Frame for the touch screen on a robot's head. Datum: the middle of the frame's front face, which leans back 28 degrees.

- Head shell: a round, upright ABS shell of about 148 mm radius, 2.5 thick; its axis lies 155 behind the datum. The frame passes through an opening of 191.6 × 107.6 in it and is bonded there.
- Screen: 165 × 100 × 6, active area 154 × 86, put in from behind.
- Metal bracket behind the screen: 184 × 70, its front 13.5 behind the face, M3 screws on a 174 × 56 pattern. Foam pads between the two need 5 mm.
- Depth camera on that bracket: looks out through the frame's lower side. Lens face 50 below the middle, lenses 24 behind the face and within 21 of the centre line; view 87 × 58 degrees.
- Fingers press the screen. UV-C reaches the frame from below; it is wiped with disinfectant.
- 400 a year.

The frame needs a crisp window, four bosses and deep walls in one piece. Thermoforming gives no bosses, so I mould it, in ABS, which bonds to the shell. Paint protects it from UV-C.

The face is 190 × 106 with a window of 156 × 88, 1 mm beyond the active area all round. The walls are 2.5 mm thick at the face, and thin to 1.9 at the back edge of the bottom one. As the face leans and the shell is upright and round, they reach back 71 mm at the bottom but only 40 at the top. Half a degree of draft outside and one degree inside let them leave the mould.

Four bosses, 8 mm across and 11 high, stand beside the screen: 6 for its thickness and 5 for the pads. They locate it and take threaded inserts for the bracket. A small rib ties each to the wall.

The camera's opening in the lower wall is 52 × 13, which clears its view across the 3 mm from lens to outside. It lies across the mould's pull, so it costs one slide.

CAD program (build123d, mm):

```python
"""Screen housing. Its face lies on z = 0, and its walls reach back through the head shell."""

from build123d import *

WALL = 2.5  # the face, and the walls where they leave it
SIDES = (-1, 1)  # left, right
PAD_GAP = 5
HOUSING = (190, 106)
HOUSING_ROUND = 12
HOUSING_DEEP = (71, 40)
HOUSING_DRAFT = 0.5
SCREEN, SCREEN_WINDOW, SCREEN_BOSSES, SCREEN_BOSS_D = (165, 100, 6), (156, 88), (174, 56), 8  # 7 inch panel
SCREEN_BOSS_H = SCREEN[2] + PAD_GAP
DEPTH_DEEP = 24
DEPTH_WINDOW = (52, 13)
DOWN = (Align.CENTER, Align.CENTER, Align.MAX)


def grid(size, at=(0, 0)):
    """The four corners of a rectangular hole pattern."""
    return [(at[0] + s * size[0] / 2, at[1] + t * size[1] / 2) for s in SIDES for t in SIDES]


def housing_body(wall=0):
    with BuildPart() as body:
        with BuildSketch(Plane.XY.offset(-wall)):
            RectangleRounded(HOUSING[0] - 2 * wall, HOUSING[1] - 2 * wall, HOUSING_ROUND - wall)
        extrude(amount=-HOUSING_DEEP[0])
        draft(body.faces().filter_by(Axis.Z, reverse=True), Plane.XY.offset(-wall), HOUSING_DRAFT * (2 if wall else 1))
        fillet(body.edges().group_by(Axis.Z)[-1], 0.7 if wall else 1.5)
    return body.part


def behind_housing():
    """What lies behind the housing's back edge; its walls are shorter at the top."""
    deep, shallow = HOUSING_DEEP
    with BuildPart() as room:
        with BuildSketch(Plane.YZ):
            Polygon((-HOUSING[1], -2 * deep), (HOUSING[1], -2 * deep), (HOUSING[1], -shallow), (HOUSING[1] / 2 - HOUSING_ROUND, -shallow),
                    (2 * HOUSING_ROUND - HOUSING[1] / 2, -deep), (-HOUSING[1], -deep), align=None)
        extrude(amount=HOUSING[0], both=True)
    return room.part


def depth_window(reach):
    """The depth camera's way out, through the housing's lower wall."""
    with BuildPart() as way:
        with BuildSketch(Plane((0, 2 * WALL - HOUSING[1] / 2, -DEPTH_DEEP), (1, 0, 0), (0, -1, 0))):
            RectangleRounded(*DEPTH_WINDOW, 3)
        extrude(amount=reach)
    return way.part


with BuildPart() as housing:
    add(housing_body())
    add([housing_body(WALL), behind_housing(), depth_window(4 * WALL)], mode=Mode.SUBTRACT)
    with BuildSketch(Plane.XY.offset(-WALL)):  # a rib ties each boss to the wall
        with Locations(*grid((HOUSING[0] - 2 * WALL - 2, SCREEN_BOSSES[1]))):
            Rectangle(4, 1.5)
    extrude(amount=-WALL)
    with Locations(*[(*p, -WALL) for p in grid(SCREEN_BOSSES)]):  # the bosses locate the screen and carry its bracket
        Cone(SCREEN_BOSS_D / 2, SCREEN_BOSS_D / 2 + 0.2, SCREEN_BOSS_H, align=DOWN)
        Cone(2, 1.9, SCREEN_BOSS_H, align=DOWN, mode=Mode.SUBTRACT)
    with BuildSketch():
        RectangleRounded(*SCREEN_WINDOW, 2)
    extrude(amount=-WALL, mode=Mode.SUBTRACT)

result = housing.part
```
